This plate closes the underside of a robot joint's motor housing and carries the electronics below. Datum: motor axis; +x is 0°; sizes in mm.

- Motor foot on top, 30 across: M2.5 threads at radius 8 (45°, 225°) and 9.5 (135°, 315°). An 8 mm magnet holder turns in the centre.
- Housing on top, 30 to 41.6 across: M2 threads at radius 17.9 (115°, 295°). Four bosses outside it, 5 across at radius 21.75 (45°, then every 90°), have M2 threads for the cup's screws. Its lead opening at 180°, 6.7 wide and 4.7 high, needs covering.
- Cup below, 50 across: M2 screws at radius 21.75 (45°, then every 90°); spigots 4 across and 0.8 high at 45° and 225°.
- Board posts below, M2, at x ±17, y ±7.
- Plugs pass down: 5 × 3.9 at (−17.2, 0), 4 × 2.5 at (0, 18.4).
- Foot at 80 °C; 0.6 N·m passes from housing to cup.
- 100 a year.

The motor's foot at 80 °C rules out PETG, so the plate is ASA, printed flat and solid. It is a 2 mm disc, 50 mm across like the cup.

At 180° a tab 8 mm wide and 5.6 mm high rises outside the housing and covers the lead opening. A key on it, 6.4 mm wide, enters the 6.7 mm opening and sets the housing's angle.

One cup spigot enters a round 4.3 mm pocket. The other enters a slot 0.6 mm longer, so that a small error in their spacing does not bind. The pockets are 1.1 mm deep and leave 0.9 mm of plate.

The post screws lie under the housing's rim, so their countersinks start 0.2 mm below the surface and the housing sits flat. The two lead slots, 5 × 5.4 and 4.8 × 3.2 mm, let finished plugs through.

CAD program (CadQuery, mm):

```python
"""Motor plate."""

import math
import cadquery as cq

BODY_D = 50
PLATE_T = 2
WAIST_D = 41.6
SEAM = 0.15  # edge break where two shells meet
BOSS_CIRCLE = 43.5
TAB_W, TAB_H, TAB_FACE = 8, 5.6, 21.8
SPIGOT_D = 4
SPIGOT_H = 0.8
SPIGOT_SLOT = 0.6  # one spigot locates the cup in a round pocket of the plate, the other clocks it in a slot this much longer
CUP_KEY_ANGLE = 45
M2_PRINTED = 2.3
M2_SINK = 4.6
M2_MEDIUM, M2_COARSE = 2.4, 2.6  # ISO 273, in the motor plate: for its own screws, and for the cup's screws that pass it
PLATE_SCREW_R = 17.9
PLATE_SCREW_ANGLES = (115, 295)
MOTOR_SCREW, MOTOR_CIRCLES = 2.5, (16, 19)
MOTOR_CLEAR, PRINT_PLAY = MOTOR_SCREW + 0.2, 0.3
HOLDER_CLEAR = 9.6
POST_PITCH = (34, 14)
POST_SUNK = 0.2
PHASE_SLOT_X, PHASE_SLOT_W = (-19.7, -14.7), 5.4
KEY_W, KEY_H = 6.4, 4.4  # the tab's key in the housing's lead opening
INDEX_SLOT_Y, INDEX_SLOT = 18.4, (4.8, 3.2)  # in the motor plate; the index plug passes through it


def polar(radius, angle):
    return (radius * math.cos(math.radians(angle)), radius * math.sin(math.radians(angle)))


def grid(pitch_x, pitch_y):
    return [(i * pitch_x / 2, j * pitch_y / 2) for i in (-1, 1) for j in (-1, 1)]


BOSS_SPOTS = [polar(BOSS_CIRCLE / 2, 45 + 90 * k) for k in range(4)]
SPIGOT_SPOTS = [polar(BOSS_CIRCLE / 2, CUP_KEY_ANGLE + turn) for turn in (0, 180)]
MOTOR_SPOTS = [polar(MOTOR_CIRCLES[k % 2] / 2, 45 + 90 * k) for k in range(4)]
POST_SPOTS = grid(*POST_PITCH)
PLATE_SPOTS = [polar(PLATE_SCREW_R, a) for a in PLATE_SCREW_ANGLES]


plate = cq.Workplane("XY").circle(BODY_D / 2).extrude(PLATE_T).faces("<Z").edges().chamfer(SEAM)

# the tab covers the phase leads, and its key clocks the housing
tab_plane = cq.Plane(origin=(-TAB_FACE, 0, PLATE_T))
waist = (
    cq.Workplane("XY", origin=(0, 0, PLATE_T))
    .circle((WAIST_D + PRINT_PLAY) / 2)
    .extrude(TAB_H)
)
tab = (
    cq.Workplane(tab_plane)
    .box(TAB_FACE / 2, TAB_W, TAB_H, centered=(False, True, False))
    .cut(waist)
)
key = cq.Workplane(tab_plane).box(
    TAB_FACE + PHASE_SLOT_X[0], KEY_W, KEY_H, centered=(False, True, False)
)
plate = plate.union(tab).union(key)

openings = (
    cq.Workplane("XY")
    .circle(HOLDER_CLEAR / 2)
    .pushPoints(MOTOR_SPOTS)
    .circle(MOTOR_CLEAR / 2)
    .pushPoints(BOSS_SPOTS)
    .circle(M2_COARSE / 2)
    .pushPoints(PLATE_SPOTS)
    .circle(M2_MEDIUM / 2)
    .pushPoints([(sum(PHASE_SLOT_X) / 2, 0)])
    .rect(PHASE_SLOT_X[1] - PHASE_SLOT_X[0], PHASE_SLOT_W)
    .pushPoints([(0, INDEX_SLOT_Y)])
    .rect(*INDEX_SLOT)
    .extrude(PLATE_T)
)
plate = plate.cut(openings)

# pocket and slot for the cup's spigots
pocket = SPIGOT_D + PRINT_PLAY
spigot_pockets = (
    cq.Workplane("XY")
    .pushPoints(SPIGOT_SPOTS[:1])
    .circle(pocket / 2)
    .pushPoints(SPIGOT_SPOTS[1:])
    .slot2D(pocket + SPIGOT_SLOT, pocket, CUP_KEY_ANGLE)
    .extrude(SPIGOT_H + PRINT_PLAY)
)
plate = plate.cut(spigot_pockets)

# screws for the board's posts, sunk under the housing's rim
sink_plane = cq.Workplane("XY", origin=(0, 0, PLATE_T - POST_SUNK))
plate = plate.cut(sink_plane.pushPoints(POST_SPOTS).circle(M2_SINK / 2).extrude(POST_SUNK))
plate = (
    plate.copyWorkplane(cq.Workplane("XY", origin=(0, 0, PLATE_T - POST_SUNK)))
    .pushPoints(POST_SPOTS)
    .cskHole(M2_PRINTED, M2_SINK, 90, PLATE_T)
)

result = plate
```
